Between a 14-tooth sun, shifted by +0.2, and a 70-tooth ring, shifted by -0.2, both of module 0.4, run three planet gears whose centres lie 8.4 mm from the sun's axis; at three in each gearbox, 2,400 are needed a year. Each turns on a 4 mm hardened pin with a needle cage 7 mm across and 7 mm long, which has no outer ring, and has 7.4 mm of length between a carrier disc and an end washer. A mesh carries 167 N at peak, and the planet spins at up to 6,250 rpm on its pin, in grease.

The centre distance settles the teeth: 2 × 8.4/0.4 - 14 = 28. A shift of -0.2 balances the sun's +0.2, so the distance stays at exactly 8.4 mm and the ring's shift matches too. The tips measure 11.84 mm.

With no outer ring on the needles, the gear's bore is their raceway. It must be as hard as the teeth, so the planet is 16MnCr5, case-hardened all over, with the 7 mm bore ground to H6 afterwards. A separate bearing ring would not fit: between bore and tooth roots there is only 1.5 mm of rim.

The width is 7 mm, the full length of the needles, and leaves 0.2 mm at each face. The blank is turned and bored, then hobbed. Chamfers of 0.4 mm at the tips keep hardened corners from chipping, and 0.2 mm in the bore leads the needles in.

The model, in build123d:

```python
"""Input planet."""

import math
from collections import namedtuple
from build123d import *

MODULE = 0.4  # one module for both stages, of a hob that the shop has
PRESSURE_ANGLE = 20
BACKLASH = 0.03
RING_TEETH = 70
INPUT_GEARS = dict(teeth=(14, 28), shifts=(0.2, -0.2), orbit=8.4, angles=(0, 120, 240), cage=(4, 7), cages=1)  # sun and planet; pin and raceway
CAGE_WIDTH = 7
PLANET_CHAMFER = 0.4
Profile = namedtuple("Profile", "origin outside inside grooves recesses")
Stage = namedtuple("Stage", "sun planet sun_shift planet_shift sun_d planet_d ratio orbit angles pin raceway width")


def stage(teeth, shifts, orbit, angles, cage, cages):
    tips = [MODULE * (count + 2 + 2 * shift) for count, shift in zip(teeth, shifts)]
    return Stage(*teeth, *shifts, *tips, 1 + RING_TEETH / teeth[0], orbit, angles, *cage, cages * CAGE_WIDTH)


INPUT = stage(**INPUT_GEARS)


def chamfered(corners, before, after):
    """Corners (diameter, z), with those that name a chamfer cut in two."""
    path, points = [before, *corners, after], []
    for a, b, c in zip(path, path[1:], path[2:]):
        if len(b) == 2:
            points.append(b)
            continue
        for near in (a, c):
            share = b[2] / math.hypot((near[0] - b[0]) / 2, near[1] - b[1])
            points.append((b[0] + (near[0] - b[0]) * share, b[1] + (near[1] - b[1]) * share))
    return points


def profile(outside, inside=None, grooves=(), recesses=()):
    """A round piece, measured from its own front face. Corners are (diameter, station[, chamfer]), front to rear;
    grooves outside are (diameter, station, width[, radius]), and recesses inside (diameter, station, width)."""
    origin = outside[0][1]
    inside = inside or [(0, origin), (0, outside[-1][1])]
    own = lambda rows: [(d, z - origin, *rest) for d, z, *rest in rows]
    return Profile(origin, own(chamfered(outside, inside[0], inside[-1])), own(chamfered(inside, outside[0], outside[-1])), own(grooves), own(recesses))


def half_section(piece):
    """The sketch that is revolved about Z."""
    rim = max(d for d, _ in piece.outside)
    with BuildSketch(Plane.XZ) as section:
        with BuildLine():
            Polyline([(d / 2, z) for d, z in piece.outside + piece.inside[::-1]], close=True)
        make_face()
        for d, z, width, *radius in piece.grooves:
            with Locations((d / 2, z)):
                if radius and 2 * radius[0] == width:
                    SlotOverall(rim, width, align=(Align.MIN, Align.MIN), mode=Mode.SUBTRACT)
                elif radius:
                    RectangleRounded(rim, width, radius[0], align=(Align.MIN, Align.MIN), mode=Mode.SUBTRACT)
                else:
                    Rectangle(rim, width, align=(Align.MIN, Align.MIN), mode=Mode.SUBTRACT)
        for d, z, width in piece.recesses:
            with Locations((0, z)):
                Rectangle(d / 2, width, align=(Align.MIN, Align.MIN), mode=Mode.SUBTRACT)
    return section.sketch


def polar(radius, angle):
    return radius * math.cos(math.radians(angle)), radius * math.sin(math.radians(angle))


def gear_outline(teeth, shift, root_d, tip_d, thinned=BACKLASH):
    """Involute teeth, one of them on +X."""
    pitch, pressure = MODULE * teeth / 2, math.radians(PRESSURE_ANGLE)
    base = pitch * math.cos(pressure)
    involute = lambda r: math.tan(math.acos(base / r)) - math.acos(base / r)
    thickness = MODULE * (math.pi / 2 + 2 * shift * math.tan(pressure)) - thinned
    half = lambda r: math.degrees(thickness / (2 * pitch) + involute(pitch) - involute(max(r, base)))
    root, tip, step = root_d / 2, tip_d / 2, 360 / teeth
    foot = max(root, base)
    with BuildLine() as tooth:
        for side in (-1, 1):
            flank = [polar(r, side * half(r)) for r in (foot, (foot + tip) / 2, tip)]
            ThreePointArc(flank)
            if foot > root:
                Line(polar(root, side * half(root)), flank[0])
        CenterArc((0, 0), tip, -half(tip), 2 * half(tip))
        CenterArc((0, 0), root, half(root), step - 2 * half(root))
    with BuildSketch() as outline:
        add(Face(Wire([edge.rotate(Axis.Z, k * step) for k in range(teeth) for edge in tooth.edges()])))
    return outline.sketch


def gear_gaps(teeth, shift):
    """What the hob takes from a blank."""
    tip_d = MODULE * (teeth + 2 + 2 * shift)
    with BuildSketch() as gaps:
        Circle(tip_d / 2 + 1)
        add(gear_outline(teeth, shift, tip_d - 4.5 * MODULE, tip_d + 0.1), mode=Mode.SUBTRACT)
    return gaps.sketch


def planet_blank(gears):
    return profile([(gears.planet_d, 0, PLANET_CHAMFER), (gears.planet_d, gears.width, PLANET_CHAMFER)], [(gears.raceway, 0, 0.2), (gears.raceway, gears.width, 0.2)])


gears = INPUT

with BuildPart() as gear:
    revolve(half_section(planet_blank(gears)), Axis.Z)
    extrude(gear_gaps(gears.planet, gears.planet_shift), gears.width, mode=Mode.SUBTRACT)

result = gear.part
```
